The flight computer of a spraying drone lives in a cast metal case with a flat cast lid. Something must seal the joint between them, and it has to survive the lid being taken off for repairs.

- Case and lid are both 80 × 72 mm outside, with 6 mm corners.
- The case wall is 1.8 mm thick at the joint.
- Four M3 screws stand at ±35 and ±31 mm from the centre.
- When tight, the screws leave a gap of 0.4 mm.
- Leads pass through the lid within ±30 mm lengthwise and ±23 mm across, and must stay clear.
- Damp air and splashes, some oil from hands and tools.
- 5,000 a year, plus spares.

A flat joint with a 0.4 mm gap calls for a thin sheet rather than a cord in a groove. I take 0.5 mm reinforced NBR, which the screws squeeze by a fifth. It resists oil, and a steel-rule die cuts it complete in one stroke.

The outside follows the case. Along the sides the strip is 3 mm wide, more than the 1.8 mm wall, so it still covers the wall if it is laid slightly off.

At the corners the opening is cut off diagonally, which carries the rubber round the inside of each screw. That leaves 1.8 mm of rubber between the 3.4 mm hole and the opening, so the seal runs unbroken inside the screws and water that follows a thread stays out. The four screws also hold the gasket in place.

CAD program (build123d, mm):

```python
"""Computer gasket."""

import math
from build123d import *

DRAFT = 1
THIN_GASKET_T = 0.5
CUT = Mode.SUBTRACT
BOTH = (1, -1)
CLEAR = {2.5: 2.9, 3: 3.4, 4: 4.5, 5: 5.5, 6: 6.6, 8: 9}
X, Y, Z = Vector(1, 0, 0), Vector(0, 1, 0), Vector(0, 0, 1)


def slope(angle):
    return math.tan(math.radians(angle))


def rect(u0, u1, v0, v1, r=0):
    return [(u0, v0, r), (u1, v0, r), (u1, v1, r), (u0, v1, r)]


def corners(u, v, about=(0, 0)):
    return [(about[0] + a * u, about[1] + b * v) for a in BOTH for b in BOTH]


def mirrored(half):
    """An outline from its half, mirrored in the first axis."""
    return [*half, *((p[0], -p[1], *p[2:]) for p in reversed(half))]


COMPUTER = rect(-40, 40, -36, 36, 6)
COMPUTER_SCREWS = corners(35, 31)
COMPUTER_GASKET_BORE = mirrored([(-37, 24, 1), (-28, 33, 1), (28, 33, 1), (37, 24, 1)])


def plane(along, at):
    """The sketch plane square to an axis: (y, z) for x, (x, z) for y, (x, y) for z."""
    return {"x": Plane.YZ.offset(at), "y": Plane.XZ.offset(-at), "z": Plane.XY.offset(at)}[along]


def outline(points, grow=0):
    """A sketch through (u, v) or (u, v, corner radius), offset outward by grow."""
    spots = [Vector(p[0], p[1]) for p in points]
    hand = math.copysign(1, sum(a.cross(b).Z for a, b in zip(spots, spots[1:] + spots[:1])))
    bends = []
    for k, spot in enumerate(spots):
        come, go = (spot - spots[k - 1]).normalized(), (spots[(k + 1) % len(spots)] - spot).normalized()
        turn = hand * math.atan2(come.cross(go).Z, come.dot(go))
        out = (come + go).normalized().cross(Z) * hand
        spot += out * (grow / math.cos(turn / 2))
        if len(points[k]) > 2 and points[k][2]:
            r = max(points[k][2] + grow * math.copysign(1, turn), 0.2)
            leg, rise = r * abs(math.tan(turn / 2)), math.copysign(r / math.cos(turn / 2) - r, turn)
            bends.append([spot - come * leg, spot - out * rise, spot + go * leg])
        else:
            bends.append([spot])
    edges = []
    for bend, following in zip(bends, bends[1:] + bends[:1]):
        if len(bend) > 1:
            edges.append(Edge.make_three_point_arc(*bend))
        edges.append(Edge.make_line(bend[-1], following[0]))
    return Face(Wire(edges))


def drafted(sketch, start, end, draft, along, edge):
    """Extrudes sketch(grow) from start to end, or to both of two ends, with draft and a rounded far edge."""
    levels = [end[0], start, end[1]] if isinstance(end, tuple) else [start, end]
    if draft:
        solid = Solid.make_loft([(plane(along, w) * sketch(-abs(w - start) * slope(draft))).outer_wire() for w in levels], ruled=True)
    else:
        solid = Solid.extrude(plane(along, levels[0]) * sketch(0), {"x": X, "y": Y, "z": Z}[along] * (levels[-1] - levels[0]))
    if edge:
        ends = end if isinstance(end, tuple) else (end,)
        solid = solid.fillet(edge, [e for e in solid.edges() if any(abs(tuple(e.center())["xyz".index(along)] - w) < 1e-4 for w in ends)])
    return solid


def prism(points, start, end, draft=DRAFT, along="z", grow=0, edge=0):
    return drafted(lambda more: outline(points, grow + more), start, end, draft, along, edge)


def cone(at, d, start, end, draft=DRAFT, along="z", edge=0):
    return drafted(lambda more: Pos(*at) * Face(Wire.make_circle(d / 2 + more)), start, end, draft, along, edge)


def pad(points, *sizes, mode=Mode.ADD, **options):
    """Feature: a drafted extrusion of an outline."""
    add(prism(points, *sizes, **options), mode=mode)


def pocket(points, *sizes, **options):
    pad(points, *sizes, mode=CUT, **options)


def bosses(places, *sizes, mode=Mode.ADD, **options):
    """Feature: a drafted round boss at each place."""
    add([cone(at, *sizes, **options) for at in places], mode=mode)


def cored(places, *sizes, **options):
    bosses(places, *sizes, mode=CUT, **options)


outer = COMPUTER
bore = COMPUTER_GASKET_BORE
screws = COMPUTER_SCREWS
hole_d = CLEAR[3]

with BuildPart() as gasket:
    pad(outer, 0, THIN_GASKET_T, 0)
    pocket(bore, 0, THIN_GASKET_T, 0)
    cored(screws, hole_d, 0, THIN_GASKET_T, 0)

result = gasket.part
```
